A child turns a toy's mechanism with this part, using one finger or a thumb and finger. It sits behind the toy's rear wall. Datum: the shaft's axis, with Y measured rearward from the wall.

- Shaft end: from Y 0.3 to 5.3, 5.8 mm round with two flats 4.4 mm apart. It has a 1.8 mm pilot for a 2.3 by 7 mm screw with a 7 mm washer head.
- Tightening the screw must not clamp the wall. The shaft needs 0.3 mm of play on this side.
- Grip: a bought sleeve, 10 mm outside, 5.3 mm bore, 10 mm long. It must turn freely and be held by the same kind of screw.
- The table is 35 mm below the axis.
- Mechanism torque: up to 0.02 N m, with a finger force under 2 N.
- Abuse: 15 N anywhere on the grip.
- No opening may take a 5 mm rod.
- 20,000 a year, at a low price.

A finger force under 2 N at 0.02 N m needs a grip radius above 10. The sleeve sits at 12.5, which asks 1.6 N and leaves 17.5 between sleeve and table.

The wheel is moulded in acetal, with the sleeve's spindle in one piece with it. The spindle is 5.1 thick for 0.2 of play, and 10.6 long. The retaining screw seats on its end, so the sleeve keeps 0.6 of end play. With 15 N at the sleeve's far end the spindle's root bends at about 12 MPa, far below acetal's yield near 65.

The socket is 5 deep with 0.15 of play on the flats. Its floor stops on the shaft's end, so the hub face stays 0.3 off the wall however hard the screw is turned.

The wheel is 32 across and 6.5 long, but hollow: a 2 mm web and a 1.3 mm rim wall keep sections even and the cycle short. Five 4 mm holes lighten it and are too small for a finger. Draft is 1°, and 0.5° on socket and spindle.

CAD program (FreeCAD, mm):

```python
"""Handwheel. The shaft's axis is z, pointing to the rear; z = 0 lies at the brief's Y 0.3."""

import FreeCAD as App
import Part
from FreeCAD import Vector
from math import radians, tan

NOMINAL_PLY = 2.5  # model maker's basswood plywood; the moulds are cut for this thickness
END_PLAY = 0.3  # on each side of what turns
HUB_SCREW_PILOT = 1.8
HUB_SCREW_HOLE = 2.5
KNOB = (5.3, 10, 10)  # bore, outside, length
REAR_BEARING = 6
BEARING_PLAY = 0.2
HUB = 9
DRIVE_FLATS = 4.4  # across the two flats at the axle's end
DRIVE_LENGTH = 2 * NOMINAL_PLY  # of these flats in the wheel's socket
DRIVE_PLAY = 0.15
LEAD_IN = 0.3
DRAFT = 1
FIT_DRAFT = 0.5
WHEEL_DIAMETER = 32
WHEEL_LENGTH = 6.5
WHEEL_RIM = 5
WHEEL_WEB = 2
WHEEL_WALL = 1.3
WHEEL_EDGE = 0.5
WHEEL_HOLE, WHEEL_HOLE_RADIUS, WHEEL_HOLE_PLACES = 4, 9.5, 6  # too small for a finger
HANDLE_RADIUS = 12.5
HANDLE_BOSS = 5.5
SPINDLE = (KNOB[0] - BEARING_PLAY, KNOB[2] + 2 * END_PLAY)  # the knob turns on it


def flatted(play, length):
    """The opening that fits an axle's end: the rear journal with its two flats."""
    diameter = REAR_BEARING - BEARING_PLAY + play
    half = (DRIVE_FLATS + play) / 2
    inset = length * tan(radians(FIT_DRAFT))
    journal = Part.makeCone(diameter / 2, diameter / 2 - inset, length)
    # The cone's seam is turned to where the flats remove it
    journal.rotate(Vector(0, 0, 0), Vector(0, 0, 1), 90)
    section = Part.makePolygon([
        Vector(-diameter, -half, 0),
        Vector(-diameter, half, 0),
        Vector(-diameter, half - inset, length),
        Vector(-diameter, inset - half, length),
        Vector(-diameter, -half, 0),
    ])
    flats = Part.Face(section).extrude(Vector(2 * diameter, 0, 0))
    return journal.common(flats)


def circles(shape, radius):
    """The round edges of that radius."""
    return [e for e in shape.Edges if isinstance(e.Curve, Part.Circle) and abs(e.Curve.Radius - radius) < 0.001]


# Hub face at z = 0, toward the box; the flat face and the knob's spindle look to the rear
rim, web, lean = WHEEL_DIAMETER / 2, WHEEL_LENGTH - WHEEL_WEB, tan(radians(DRAFT))
lip, taper = WHEEL_LENGTH - WHEEL_RIM, SPINDLE[1] * tan(radians(FIT_DRAFT))

points = [Vector(x, 0, z) for x, z in (
    (0, 0),
    (HUB / 2 - web * lean, 0),
    (HUB / 2, web),
    (rim - WHEEL_WALL - (web - lip) * lean, web),
    (rim - WHEEL_WALL, lip),
    (rim - WHEEL_RIM * lean, lip),
    (rim, WHEEL_LENGTH - WHEEL_EDGE),
    (rim - WHEEL_EDGE, WHEEL_LENGTH),
    (0, WHEEL_LENGTH),
)]
section = Part.Face(Part.makePolygon(points + [points[0]]))
wheel = section.revolve(Vector(0, 0, 0), Vector(0, 0, 1), 360)
wheel = wheel.makeFillet(WHEEL_EDGE, [
    e for e in wheel.Edges
    if isinstance(e.Curve, Part.Circle) and lip - 0.01 < e.CenterOfMass.z < web + 0.01
])

boss = Part.makeCone(HANDLE_BOSS / 2 - (web - lip) * lean, HANDLE_BOSS / 2, web - lip, Vector(HANDLE_RADIUS, 0, lip))
wheel = wheel.fuse(boss).removeSplitter()
spindle = Part.makeCone(SPINDLE[0] / 2, SPINDLE[0] / 2 - taper, SPINDLE[1], Vector(HANDLE_RADIUS, 0, WHEEL_LENGTH))
wheel = wheel.fuse(spindle).removeSplitter()
wheel = wheel.makeFillet(LEAD_IN, circles(wheel, SPINDLE[0] / 2))

wheel = wheel.cut(flatted(DRIVE_PLAY, DRIVE_LENGTH))
wheel = wheel.makeChamfer(LEAD_IN, [
    e for e in wheel.Edges
    if abs(e.CenterOfMass.z) < 0.001 and e.BoundBox.XLength < REAR_BEARING
])
wheel = wheel.cut(Part.makeCylinder(HUB_SCREW_HOLE / 2, WHEEL_LENGTH + 2, Vector(0, 0, -1)))

# The handle takes the place of the first lightening hole
hole = Part.makeCylinder(WHEEL_HOLE / 2, WHEEL_LENGTH + 2, Vector(WHEEL_HOLE_RADIUS, 0, -1))
for i in range(1, WHEEL_HOLE_PLACES):
    wheel = wheel.cut(hole.rotated(Vector(0, 0, 0), Vector(0, 0, 1), i * 360 / WHEEL_HOLE_PLACES))

pilot = Part.makeCylinder(HUB_SCREW_PILOT / 2 - taper, WHEEL_LENGTH, Vector(HANDLE_RADIUS, 0, 0))
pilot = pilot.fuse(Part.makeCone(HUB_SCREW_PILOT / 2 - taper, HUB_SCREW_PILOT / 2, SPINDLE[1],
                                 Vector(HANDLE_RADIUS, 0, WHEEL_LENGTH)))
wheel = wheel.cut(pilot)
wheel = wheel.makeChamfer(LEAD_IN, circles(wheel, HUB_SCREW_PILOT / 2))

result = wheel
Part.show(result)
```
